The burner of a portable gas heater is a perforated ceramic plate. Gas and air arrive through a mixing tube and must spread behind the plate without leaking round it. This part is the box that does so.

From the middle of the plate's front face, in mm (u across, v up, depth backward):
- Plate 130 x 90 x 12, corners 8. Behind its border lies a fibre gasket, 5 wide and 1.5 thick, that seals at 1.0.
- A flat sheet lies over the plate's front border at depth 0, with 3.4 holes for M3 screws at (±72, ±30).
- The tube enters from the +u side, 18 outside, axis at v 0, depth 26.5. Two seams, together 1.0 thick, make it 33 wide in v.
- An aluminium strip, 45 wide, is riveted on through 3.2 holes at (±13, −57) and draws 13 W.
- Depth available: 45.
- The plate glows at 850 °C on its far side.

60,000 are needed yearly.

The box needs a seat for the plate and a mixing space behind it. A stepped pan gives both in one drawn piece, with no joint to leak. Stainless 430, 0.6 mm thick, stands the heat without a coating and can be welded to the tube.

The first step is 131.2 x 91.2 and 13 deep: plate 12 plus gasket 1.0. When the rim meets the front sheet, the gasket is squeezed just as far as it should be. The 0.6 mm round the plate lets it expand and be fitted by hand.

The second step, 114 x 74, goes down to 39. The tube's opening ends at 35.6 deep, just before the floor's radius starts at 36. It follows the round tube and its seams with about 0.05 mm to spare, for a weld all round.

The rim, 156 x 104, carries the four screw holes. An ear on its lower edge takes the strip's two rivets.

The model, in CadQuery:

```python
"""Plenum. The origin is the middle of the plate's front face; x is u, y is v, and depth runs toward -z."""

import cadquery as cq

T = 0.5  # sheet of the heater's front and of the mixing tube
PAN_T = 0.6
PRESS_R = 1  # inside radius of pressed flanges
CLEAR = 3.4
CONDUCTOR_W = 45
EAR_END = -63
CONDUCTOR_RIVETS, RIVET_HOLE = [(s * 13, -57) for s in (-1, 1)], 3.2
REFLECTOR_DEEP = 20
PLATE_W = 130
PLATE_H = 90
PLATE_T = 12
PLATE_R = 8
GASKET_SET = 1
PLENUM_W, PLENUM_H, PLENUM_DEEP, PLENUM_RIM = 114, 74, 39, (156, 104)
PLENUM_SCREWS = [(s * (PLATE_W / 2 + 7), v) for s in (-1, 1) for v in (-30, 30)]
PLENUM_Z = -T - PAN_T - REFLECTOR_DEEP  # the rim, counted from the heater's front, as is VENTURI_Z; in this model the rim is at z = 0
VENTURI_Z, VENTURI_RIM = PLENUM_Z - 26.5, 16.5
VENTURI = [(94.5, 6.5), (86.5, 6.5), (77.5, 10.5), (67.5, 10.5), (61, 8.5), (53, 8.5), (44, 6.5), (36, 6.5), (-25, 8.5)]  # x, inside radius


def rounded(w, h, r):
    """A rectangle with rounded corners."""
    return cq.Sketch().rect(w, h).vertices().fillet(r)


def plenum_form(off):
    """The rim's face lies on z = 0; the plate sits on the step."""
    form = cq.Workplane("XY", origin=(0, 0, -off)).box(
        PLENUM_RIM[0] + 30, PLENUM_RIM[1] + 30, 5 + off, centered=(True, True, False)
    )
    seat = PLATE_T + GASKET_SET
    for w, h, r, deep, root, nose, step in (
        (PLATE_W + 1.2, PLATE_H + 1.2, PLATE_R + 0.6, seat, 2.5, 1.5, -off),
        (PLENUM_W, PLENUM_H, PLATE_R + 2, PLENUM_DEEP, 2.5, 3, -off - seat),
    ):
        pocket = (
            cq.Workplane("XY", origin=(0, 0, -off))
            .placeSketch(rounded(w + 2 * off, h + 2 * off, r + off))
            .extrude(-deep)
        )
        form = form.union(pocket).faces("<Z").edges().fillet(nose + off)
        x, y = w / 2 + off + 1, h / 2 + off + 1
        rim = cq.selectors.BoxSelector((-x, -y, step - 0.1), (x, y, step + 0.1), boundingbox=True)
        form = form.edges(rim).fillet(root - off)
    return form


def venturi_hole():
    """Where the venturi and its seams pass the plenum's wall."""
    wall = cq.Workplane("YZ", origin=(0, 0, VENTURI_Z - PLENUM_Z))
    seams = wall.rect(2 * VENTURI_RIM + 0.2, 2 * T + 0.1).extrude(PLENUM_W)
    return (
        wall.circle(VENTURI[-1][1] + T + 0.05)
        .extrude(PLENUM_W)
        .union(seams)
        .edges("|X")
        .filter(lambda e: abs(e.Center().y) < VENTURI_RIM)
        .fillet(PRESS_R)
    )


# ear for the heat conductor
ear = (
    cq.Workplane("XY", origin=(0, EAR_END + 15, 0))
    .placeSketch(rounded(CONDUCTOR_W, 30, 3))
    .extrude(-PLENUM_DEEP - 5)
)
outline = (
    cq.Workplane("XY")
    .placeSketch(rounded(*PLENUM_RIM, 12))
    .extrude(-PLENUM_DEEP - 5)
    .union(ear)
)

plenum = plenum_form(PAN_T).cut(plenum_form(0)).intersect(outline).cut(venturi_hole())

for places, d in ((PLENUM_SCREWS, CLEAR), (CONDUCTOR_RIVETS, RIVET_HOLE)):
    plenum = plenum.cut(cq.Workplane("XY").pushPoints(places).circle(d / 2).extrude(2.5, both=True))

result = plenum
```
